Closing the top of a valve bore in an aluminium pump body, this piece passes grease at 35 bar up to a push-in elbow with an M8x1 stud 6 mm long. Counted down from the top of a 14 x 18 x 1.5 mm copper ring that lies on the body, the M14x1 thread runs from 1.5 to 12 mm, the 12 mm bore starts at 14 mm, and a sliding valve's rim, from 9 to 11.4 mm across, must seal on a flat face 15.5 mm down. When that valve drops, grease vents through a 4 mm hole in the side of the bore, whose middle is also 15.5 mm down. A spring 5.2 mm outside has its upper end 6.95 mm down and holds a 7 mm ball, which may lift against the piece without blocking the flow; 2,000 are needed each year.

Three jobs share one axis: stop for the spring, seat for the sliding valve, and outlet. I turn it from 19 mm hexagon brass bar, with thread, nose and sealing face cut in one chucking so that the face is square to the thread.

The nose is 11.5 mm across and ends 15.5 mm below the ring. That leaves 0.25 mm all round in the bore, so vented grease can pass beside it. A 5.8 mm pocket, 8.55 deep, puts the spring's end at its height.

A lifted ball could close that pocket, so a slot 3 mm wide and 9 deep is milled across it. The slot is 8.4 mm long and stays inside the valve's 9 mm rim, which seals on unbroken metal. A 3.5 mm passage leads on to the M8x1 port, threaded 8 mm deep in the 8 mm high head. Pressure lifts the plug with only 540 N, which the M14x1 thread holds easily.

The part in build123d (millimetres):

```python
"""Valve plug."""

from collections import namedtuple
from math import cos, radians, sqrt, tan
from build123d import *

UP, DOWN = (Align.CENTER, Align.CENTER, Align.MIN), (Align.CENTER, Align.CENTER, Align.MAX)
CUT = Mode.SUBTRACT
POINT = tan(radians(31))  # length of a drill's point for each mm of its radius
Thread = namedtuple("Thread", "d pitch core taper", defaults=[None])
M8X1, M10X1, M12X1, M14X1 = (Thread(d, 1, d - 1) for d in (8, 10, 12, 14))
TAP_ROOM = 2  # drilled beyond the thread of a port
BODY_TOP = 147
BALL_D = 7
SEAT_D = 4
SHUTTLE_L = 12
SHUTTLE_FLOOR = 4.5
SHUTTLE_Z = 118.5
SHUTTLE_LIFT = 2.5
RECESS_D = 5.8
PLUG_THREAD = 10.5
PLUG_NOSE = 11.5
PLUG_HEX = 19
PLUG_HEAD = 8
COPPER_T = 1.5
BYPASS_L, BYPASS_W, BYPASS_DEPTH = 8.4, 3, 9  # a slot in the plug lets grease round the lifted ball and its spring
SETTING_WAY = 3.5
PLUG_Z = BODY_TOP + COPPER_T
PLUG_L = PLUG_Z - (SHUTTLE_Z + SHUTTLE_L + SHUTTLE_LIFT)
PUSH_PORT = 8


def nest(hole):
    """From the rim of a seat or spring to the middle of the ball that lies in it."""
    return sqrt(BALL_D**2 - hole**2) / 2


Spring = namedtuple("Spring", "wire outer coils free fitted")
CHECK_SPRING = Spring(0.35, 5.2, 16, 16.2, 13)  # with the sliding valve up, its ball opens at 0.4 bar


def perch(spring, seat=SEAT_D):
    """From a valve's seat, over its ball, to the near end of its spring."""
    return nest(seat) + nest(spring.outer - 2 * spring.wire)


DELIVERY_Z = SHUTTLE_Z + SHUTTLE_FLOOR
PLUG_POCKET = DELIVERY_Z + perch(CHECK_SPRING) + CHECK_SPRING.fitted - (PLUG_Z - PLUG_L)


def turned(outline):
    """A solid of revolution about z, from (radius, z) points."""
    with BuildPart() as solid:
        with BuildSketch(Plane.XZ):
            Polygon(*outline, align=None)
        revolve(axis=Axis.Z)
    return solid.part


def hex_outline(flats, low, high):
    """What the lathe leaves of a hexagon: its corners, chamfered at 30 degrees."""
    land, corner = flats / 2 - 0.2, flats / 2 / cos(radians(30)) + 0.1
    rise = (corner - land) * tan(radians(30))
    return [(land, low), (corner, low + rise), (corner, high - rise), (land, high)]


def hexagon(flats, low, high):
    with BuildPart() as solid:
        with BuildSketch(Plane.XY.offset(low)):
            RegularPolygon(flats / 2, 6, major_radius=False)
        extrude(amount=high - low)
        add(turned([(0, low), *hex_outline(flats, low, high), (0, high)]), mode=Mode.INTERSECT)
    return solid.part


def relief(thread):
    """Radius and width of the groove in which a thread runs out."""
    return thread.d / 2 - 0.75 * thread.pitch, max(1.5, 1.6 * thread.pitch)


def stud(thread, length):
    """A male thread that hangs from z = 0, with its chamfer and relief."""
    r, (root, width) = thread.d / 2, relief(thread)
    return turned([(0, -length), (root, -length), (r, r - root - length), (r, -width), (root, -width), (root, 0), (0, 0)])


def drilled(d, depth):
    """A hole down from z = 0 that ends in the drill's point."""
    return turned([(0, 0), (d / 2, 0), (d / 2, -depth), (0, -depth - POINT * d / 2)])


def port(thread, depth):
    return drilled(thread.core, depth + TAP_ROOM) + Solid.make_cylinder(thread.d / 2, depth, Plane.XY.offset(-depth))


with BuildPart() as plug:  # the shuttle's rim seals on its nose
    add(hexagon(PLUG_HEX, 0, PLUG_HEAD))
    add(stud(M14X1, PLUG_THREAD))
    Cylinder(PLUG_NOSE / 2, PLUG_L, align=DOWN)
    add(Pos(0, 0, PLUG_HEAD) * port(M8X1, PUSH_PORT), mode=CUT)
    with Locations((0, 0, -PLUG_L)):
        Cylinder(RECESS_D / 2, PLUG_POCKET, align=UP, mode=CUT)
    with BuildSketch(Plane.XY.offset(-PLUG_L)):
        SlotOverall(BYPASS_L, BYPASS_W)
    extrude(amount=BYPASS_DEPTH, mode=CUT)
    Hole(SETTING_WAY / 2)

result = plug.part
```
